One or two M12 proximity sensors must ride beside a guide block and look down at flags on the tube below. The carrier bolts to the end face of a steel bracket, a face 28 mm high with two M5 threads at x = ±20 mm, 18 mm above its lower edge. With the middle of that edge as datum and y pointing away from the face, the sensors stand upright at x = 50 mm, y = 19 and 43 mm. Their tips hang 39 mm below the datum; each is 62 mm long, weighs 35 g and is clamped by two thin nuts, 18 mm across flats. The robot accelerates at a few m/s². Production needs 120 a year of this hand.

The load is tiny, so the holes' positions decide the shape. A single bend in 3 mm S235 sheet joins the upright screw face to a level shelf, and laser cutting places all four holes without a jig.

The upright leg is 28 mm high, like the face behind it, and has two 5.5 mm holes. The shelf reaches 58 mm out. Its first 15 mm runs the full 102 mm width; beyond that only a 40 mm arm remains, centred on the sensors.

Two 12.5 mm holes, 24 mm apart, take the sensors, which their nuts set to height. The nuts' corners clear each other by about 3 mm and the bend by 2 mm. Both holes are always cut, so one bracket serves places with one sensor or two. Zinc plating protects it.

The part in CadQuery (millimetres):

```python
"""Right sensor bracket.

The origin lies over the middle of the guide block's rail; the brief's datum is at y = 65 here, with x and z the same.
"""

import cadquery as cq

CLEAR = {5: 5.5, 6: 6.6, 8: 9, 10: 11, 12: 13.5, 16: 17.5, 20: 22}
THIN = 2.28
SHEET = 3.04
LIGHT = 4.76
PLATE = 6.35
BEND_RADIUS = {THIN: 2.5, SHEET: 3.5, LIGHT: 5, PLATE: 8}
RAIL_EDGE = 42
PLATE_GAP = 43
WEDGE_LOW = 28
LONG_WEDGE = (PLATE_GAP + RAIL_EDGE, 65)
TIP_HOLES = (-20, 20)
TIP_Z = 18
SENSOR_OUT = 50
REFERENCE_TRACK = 108
LIMIT_TRACK = 84
SENSOR_HOLE = 12.5
SENSOR_BRACKET, SENSOR_ARM = (-32, 70, 123), (40, 15)  # from, to along the travel, out from the rail; widths of its arms

start, end, out = SENSOR_BRACKET
tip = LONG_WEDGE[1]
bend = BEND_RADIUS[SHEET] + SHEET

bracket = (
    cq.Workplane("YZ", origin=(start, 0, 0))
    .moveTo(tip, WEDGE_LOW)
    .lineTo(tip, bend)
    .tangentArcPoint((tip + bend, 0), relative=False)
    .lineTo(out, 0)
    .lineTo(out, SHEET)
    .lineTo(tip + bend, SHEET)
    .tangentArcPoint((tip + SHEET, bend), relative=False)
    .lineTo(tip + SHEET, WEDGE_LOW)
    .close()
    .extrude(end - start)
)

notch = (
    cq.Workplane("XY")
    .box(end - start, out, SHEET, centered=False)
    .edges("|Z")
    .fillet(4)
    .translate((start - SENSOR_ARM[0], tip + SENSOR_ARM[1], 0))
)

result = (
    bracket.cut(notch)
    .copyWorkplane(cq.Workplane("XZ", origin=(0, tip, 0)))
    .pushPoints([(x, TIP_Z) for x in TIP_HOLES])
    .hole(CLEAR[5], SHEET)
    .copyWorkplane(cq.Workplane("XY", origin=(0, 0, SHEET)))
    .pushPoints([(SENSOR_OUT, REFERENCE_TRACK), (SENSOR_OUT, LIMIT_TRACK)])
    .hole(SENSOR_HOLE, SHEET)
)
```
